Under a carrier's control table hangs a carrier plate for two hydraulic valves in front and a junction box behind, 40 a year; positions are from the machine's middle line and down from the table sheet's underside. The generator valve (1.5 kg, 66 wide, 54 high) centres 46 mm left and 90 down, with a rear port at 65 left; the brake valve (1.1 kg, 50 wide, 54 high) 28 left and 160 down, with a rear port at 14 left; their hose nuts measure 25.4 and 18.5 mm across corners. The box (56 × 76) centres 66 right and 70 down with a 16 mm gland through the plate, each unit has two M6 screws 16 mm above and below centre, a 20 mm grommet hole goes 10 right and 44 down, 120 mm is free to either side, and rough ground shakes everything at 5 g.

Shaken fore and aft, the valves and the plate's own 1.5 kg bend it at its top edge: (1.5 kg × 90 mm + 1.1 kg × 160 mm + 1.5 kg × 98 mm) × 5 g = 22 N m. On a 210 mm wide edge of 4.76 mm plate that is 28 MPa. Sheet of 3 mm would also survive, but it would flex almost four times as much and work the hose joints, so I take the thicker one.

The plate is a laser-cut S235 rectangle, 210 × 195 mm, welded along its top to the table and powder coated with it. It reaches 100 mm right and 110 mm left, which covers the box with 6 mm to spare, and it ends 8 mm below the lower valve.

The rear ports need holes that pass a whole hose nut, so a hose can be changed with its valve in place: 28 mm for the larger and 21 mm for the smaller. The gland gets 17 mm and the screws 6.6 mm. All holes are cut in the same pass as the outline.

CAD program (FreeCAD, mm):

```python
"""Valve plate. x points left from the machine's middle line, y is the height above the ground (the table sheet's underside lies at 1110), and z points forward from the plate's rear face."""

import FreeCAD as App
import Part
from FreeCAD import Vector

SIDES = (-1, 1)
STOUT = 4.76
TOWER_TUBE = (30, 30, 3, 4)
TOWER = TOWER_TUBE[0]
CLEAR = {3: 3.4, 4: 4.5, 5: 5.5, 6: 6.6, 8: 9, 10: 11, 12: 13.5, 20: 22}  # clearance holes by thread
TABLE_Z = 1095
TABLE_HIGH = TABLE_Z + TOWER / 2
VALVE_PLATE = (-100, 110, 915)
AUX_VALVE_AT = (46, 1020)
BRAKE_VALVE_AT = (28, 950)
JUNCTION_AT = (-66, 1040)
VALVE_SCREWS = 16
PLATE_GROMMET = (20, 13, STOUT)


def plate(x0, x1, y0, y1, t, r=0, holes=()):
    """A flat plate on z = 0 with round holes, given as (diameter, x, y)."""
    part = Part.makeBox(x1 - x0, y1 - y0, t, Vector(x0, y0, 0))
    if r:
        part = part.makeFillet(r, [e for e in part.Edges if e.BoundBox.ZLength > t / 2])
    for d, x, y in holes:
        part = part.cut(Part.makeCylinder(d / 2, t + 2, Vector(x, y, -1)))
    return part


VALVE_HOLES = [(y, z + way * VALVE_SCREWS) for y, z in (AUX_VALVE_AT, BRAKE_VALVE_AT) for way in SIDES]
JUNCTION_HOLES = [(JUNCTION_AT[0], JUNCTION_AT[1] + way * VALVE_SCREWS) for way in SIDES]
LOOM_HOLE = (-10, 1066)
BYPASS_PORT, DRAIN_PORT = 19, -14  # the valves' tank ports, in their backs
BYPASS_AT, DRAIN_AT = (AUX_VALVE_AT[0] + BYPASS_PORT, AUX_VALVE_AT[1]), (BRAKE_VALVE_AT[0] + DRAIN_PORT, BRAKE_VALVE_AT[1])

right, left, low = VALVE_PLATE

result = plate(right, left, low, TABLE_HIGH, STOUT, 3, [(CLEAR[6], *p) for p in VALVE_HOLES + JUNCTION_HOLES] + [(PLATE_GROMMET[0], *LOOM_HOLE), (17, *JUNCTION_AT), (28, *BYPASS_AT), (21, *DRAIN_AT)])
Part.show(result)
```
